- Service hatch on the side of a painting robot's upper arm, which also carries hose equipment.
- Datum: centre of the opening, X along the arm, Y across; dimensions in mm.
- Opening 376 x 190 in a machined aluminium seat of 424 x 236 that may be tapped. A rubber gasket lies between.
- Two clamps for 80 mm conduit, centred at X 10, Y ±58. Each is 44 long and 114 wide, with two M8 screws 96 apart across the arm. The conduit's axis is 52 above the hatch; allow 200 N of pull on each.
- A tube coupling centred at X -140, Y -35: foot 104 x 100, four M6 screws at 88 x 84.
- Purge air inside at 25 mbar; IP66 against paint mist and wash-down.
- Nothing may be fixed from inside, since the hatch is closed last.
- 300 a year.

Everything is fixed from outside, so the plate must hold the threads itself. An 8 mm sheet gives the M8 clamp screws one diameter of thread, and the M6 ones more. These eight threads go right through the plate, so their screws go in with medium threadlocker, which also seals them against water and holds the purge air. A pull of 200 N along the conduit, 52 mm up, tips a clamp over its edge, 22 mm from the screws, and adds only 200·52/22/2 = 236 N to each.

The plate covers the full seat of 424 x 236 mm. Ten M6 screws press the gasket: four along each long edge and one in the middle of each end. Those on the long edges stand at 70 and 180 mm from the centre. The middle gap of 140 mm lets both clamps, 44 mm long, reach almost to the rim without covering a screw head.

Air pressure is a minor load, 0.376·0.19·2,500 = 179 N.

The outline is laser-cut from 5052-H32, and the holes are drilled and tapped. It stays flat, so no casting or bending is needed. Edges are chamfered by 0.4 mm, which the model leaves out, and the cover is painted.

The model, in CadQuery:

```python
"""Hatch cover."""

import cadquery as cq

CLEAR = {3: 3.4, 4: 4.5, 5: 5.5, 6: 6.6, 8: 9, 10: 11, 12: 13.5, 16: 17.5}

HATCH_SCREWS = [(x, y) for x in (-180, -70, 70, 180) for y in (-107, 107)] + [(-200, 0), (200, 0)]
CLAMP_PITCH = 48
HATCH_T = 8
HATCH_CLAMPS = [(10, y) for y in (-58, 58)]
TUBES = (-140, -35)

clamp_screws = [(x, y + dy) for x, y in HATCH_CLAMPS for dy in (-CLAMP_PITCH, CLAMP_PITCH)]

result = (
    cq.Workplane("XY")
    .rect(2 * 212, 2 * 118)
    .extrude(HATCH_T)
    .edges("|Z")
    .fillet(20)
    .faces(">Z")
    .workplane(origin=(0, 0, HATCH_T))
    .pushPoints(HATCH_SCREWS)
    .hole(CLEAR[6])
    .faces(">Z")
    .workplane(origin=(0, 0, HATCH_T))
    .pushPoints(clamp_screws)
    .hole(8)
    .faces(">Z")
    .workplane(origin=(*TUBES, HATCH_T))
    .rarray(2 * 44, 2 * 42, 2, 2)
    .hole(6)
)
```
